Two charging contacts sit in the nose of a mower's outer shell. Design the insulating frame that holds one of them in its window. It should look tidy, go in from outside by hand without tools or glue, and stay in.

The shell's wall is 3.5 mm thick. Its window is 44.1 × 18.1 mm at the inner face and widens to 45.9 × 19.0 at the outer one.

The contact is a brass strip, 34 mm long and 14 wide, whose face stands 2 mm proud of the shell. Its two legs, 6.3 × 0.8 mm and 33.2 mm apart, go through to the back, where leads are pushed on. Shoulders on the legs rest 5.4 mm below the shell's surface. Before the frame goes into the shell, lugs are staked out of the legs' edges 7 mm below that surface; they keep the contact in while a lead is pushed on. A sprung rod presses on the strip with 3 N.

Rain, sun, and bumps to the nose. 40,000 a year.

The frame is a small tray with a rim, moulded in ASA for sunlight and insulation. The tray is 43.8 × 17.8 mm and 7 mm deep with 1.6 mm walls. Its floor lies just where the contact's shoulders rest, and has two slots of 0.86 × 6.4 mm for the legs.

The rim, 48.2 × 22.2 mm, covers the window's flared edge all round. It is 1.2 mm high, so the contact stands 0.8 mm above it and meets the rod first.

Barbs 10 mm long on both long walls catch behind the shell. Each stands out by 0.5 mm, with a slope toward the back, and overlaps the window's edge by 0.35 mm. The floor would hold the walls too stiffly for that, so a slot of 27.7 × 1.2 mm beside each wall frees it to bend inward.

The barbs leave 0.25 mm behind the 3.5 mm wall, so they always snap home. A slide from each side forms them.

The part in build123d (millimetres):

```python
"""Contact surround."""

import math
from build123d import *

SHELL_WALL = 3.5
DRAFT = 0.6  # degrees, where slope() is given none; each block here has its own
SIDES = (1, -1)
WINDOW = (44.0, 18.0)
CONTACT_T = 0.76
CONTACT_SPAN = 34.0


def slope(length, degrees=DRAFT):
    return abs(length) * math.tan(math.radians(degrees))


def block(xs, ys, root, tip, corner=0.0, draft=1.0):
    """A drafted block, of the given size at its root."""
    with BuildPart() as solid:
        for z, less in ((root, 0), (tip, slope(tip - root, draft))):
            with BuildSketch(Plane.XY.offset(z)), Locations((sum(xs) / 2, sum(ys) / 2)):
                size = abs(xs[1] - xs[0]) - 2 * less, abs(ys[1] - ys[0]) - 2 * less
                RectangleRounded(*size, max(corner - less, 0.2)) if corner else Rectangle(*size)
        loft(ruled=True)
    return solid.part


def span(half, middle=0.0):
    return middle - half, middle + half


TRAY_DEPTH, TRAY_WALL = 7.0, 1.6
TRAY_SLOT = 28.0, 1.5  # a slot in the floor frees each long wall, so that its barb can give: length and width at the top of the rim, from where it tapers to 27.7 x 1.2 at the floor's underside
TRAY_SLOT_Y = WINDOW[1] / 2 - 0.1 - TRAY_WALL - TRAY_SLOT[1] / 2
TAB_W = 6.3

body = WINDOW[0] / 2 - 0.1, WINDOW[1] / 2 - 0.1
with BuildPart() as surround:
    add(block(span(body[0] + 2.2), span(body[1] + 2.2), 0, 1.2, 4.5, 10))
    add(block(span(body[0]), span(body[1]), 0, -TRAY_DEPTH, 3))
    add(block(span(body[0] - TRAY_WALL), span(body[1] - TRAY_WALL), 1.2, TRAY_WALL - TRAY_DEPTH, 1.6), mode=Mode.SUBTRACT)
    add([block(span(TRAY_SLOT[0] / 2), span(TRAY_SLOT[1] / 2, s * TRAY_SLOT_Y), 1.2, -TRAY_DEPTH) for s in SIDES], mode=Mode.SUBTRACT)
    with BuildSketch(Plane.YZ):  # barbs
        Polygon((body[1] - 0.5, -SHELL_WALL - 0.25), (body[1] + 0.5, -SHELL_WALL - 0.25), (body[1] + 0.5, -SHELL_WALL - 0.7), (body[1] - 0.5, -TRAY_DEPTH + 0.5), align=None)
        mirror(about=Plane.YZ)
    extrude(amount=5, both=True)
    with Locations(*[(s * (CONTACT_SPAN - CONTACT_T) / 2, 0, -TRAY_DEPTH) for s in SIDES]):
        Box(CONTACT_T + 0.1, TAB_W + 0.1, 2 * TRAY_WALL, mode=Mode.SUBTRACT)

result = surround.part
```
